In a three-axis camera gimbal this bracket hangs from the yaw motor and carries the roll motor behind the camera. Datum is the point where the axes cross, with z up and +y to the rear. The yaw motor's turning face is at z = 36.5, with four M2 threads on a 12 mm square and an 8 mm shaft. The roll motor's fixed face is at y = 38, 22 mm across, with four M2 threads on an 11 mm square and a 7 mm shaft. Up to three thin leads run from one hollow shaft to the other. Stop posts, 4 mm across with M2 threads, stand at y = -19.1 on top and at z = -14.5 on the front of the rear face. Everything turns inside a well of 44 mm radius. A hard landing puts 30 N down through the datum. Sixty are needed a year.

Two motor faces at a right angle suggest one bent sheet. It is 2 mm 5052-H32, which takes the 3 mm inside bend where 6061-T6 would be likely to crack. The blank is laser-cut and bent once. The screw holes are drilled and countersunk after that, so the two motor patterns are true to each other.

A slot 5.2 mm wide runs from bore to bore through the bend. The leads lie in it and do not rub on an edge. It leaves 16.8 mm of the 22 mm width. The weakest section runs through the upper screw holes of the roll motor, where 30 N at 39 mm gives 1,170 N mm / 7.2 mm³ = 162 MPa, against a yield near 190.

Each leg ends in a 7 mm wide tab for its stop post. The rear face lies at y = 40, and its corners pass the well with 2.5 mm to spare.

The model, in OpenSCAD:

```openscad
// Yaw arm. Bent from sheet; its origin lies where the gimbal's axes cross.

$fn = 96;
eps = 0.01;

SHEET = 2;
YAW_LIMIT = 168;
YOKE_BACK = [25, 29];
YAW_MOTOR = [28, 13.5, 3, 14, 12, 8];
ROLL_MOTOR = [22, 9, 3, 11, 10, 7];
M2_HOLE = 2.2;
M2_CSK = 3.8;
STOP_D = 4;
STOP_LAND = 3.5;
YAW_STOP_R = STOP_D / 2 / sin(90 - YAW_LIMIT / 2);
ROLL_STOP_R = 14.5;
YAW_ARM_Z = 34.5;
YAW_ARM_W = ROLL_MOTOR[0];
YAW_ARM_D = 32;
YAW_ARM_BEND = 3;
YAW_ARM_SLOT = 5.2;
YAW_ARM_Y = YOKE_BACK[1] + ROLL_MOTOR[1];

function corners(side) = [for (sx = [1, -1], sy = [1, -1]) [sx * side / 2, sy * side / 2]];

YAW_ARM_TOP_SCREWS = concat(corners(YAW_MOTOR[4]), [[0, -YAW_STOP_R]]);
YAW_ARM_BACK_SCREWS = concat(corners(ROLL_MOTOR[3]), [[0, -ROLL_STOP_R]]);

y = YAW_ARM_Y - YAW_ARM_BEND;
z = YAW_ARM_Z - YAW_ARM_BEND;

// Countersunk at z = 0, through the sheet above.
module screw_hole() {
    translate([0, 0, -eps]) {
        cylinder(d = M2_HOLE, h = SHEET + 2 * eps);
        cylinder(r1 = M2_CSK / 2 + eps, r2 = 0, h = M2_CSK / 2 + eps);
    }
}

// One leg of the yaw arm from the bend at +y: a motor's seat and a tab for a stop's post.
module yaw_arm_end(d, shaft, length, stop_r, screws) {
    difference() {
        linear_extrude(SHEET)
            difference() {
                union() {
                    circle(d = d);
                    translate([-YAW_ARM_W / 2, 0])
                        square([YAW_ARM_W, length]);
                    hull()
                        for (b = [0, -stop_r])
                            translate([0, b])
                                circle(STOP_LAND);
                }
                circle(d = shaft);
            }
        for (p = screws)
            translate(p)
                screw_hole();
    }
}

// A quarter turn about the origin, with straight ends that lap into the legs.
module bend_profile(lap = 1) {
    inner = YAW_ARM_BEND;
    outer = YAW_ARM_BEND + SHEET;
    step = 360 / $fn;
    polygon(concat(
        [[outer, -lap]],
        [for (a = [0:step:90]) outer * [cos(a), sin(a)]],
        [[-lap, outer], [-lap, inner]],
        [for (a = [0:step:90]) inner * [sin(a), cos(a)]],
        [[inner, -lap]]
    ));
}

difference() {
    union() {
        translate([0, 0, YAW_ARM_Z])
            yaw_arm_end(YAW_ARM_D, YAW_MOTOR[5], y, YAW_STOP_R, YAW_ARM_TOP_SCREWS);
        translate([0, YAW_ARM_Y + SHEET, 0])
            rotate([90, 0, 0])
                yaw_arm_end(ROLL_MOTOR[0], ROLL_MOTOR[5], z, ROLL_STOP_R, YAW_ARM_BACK_SCREWS);
        translate([-YAW_ARM_W / 2, y, z])
            rotate([90, 0, 90])
                linear_extrude(YAW_ARM_W)
                    bend_profile();
    }
    // The slot in which the leads lie, along both legs and round the bend.
    translate([-YAW_ARM_SLOT / 2, 0, 0])
        cube([YAW_ARM_SLOT, YAW_ARM_Y + SHEET + 1, YAW_ARM_Z + SHEET + 1]);
}
```
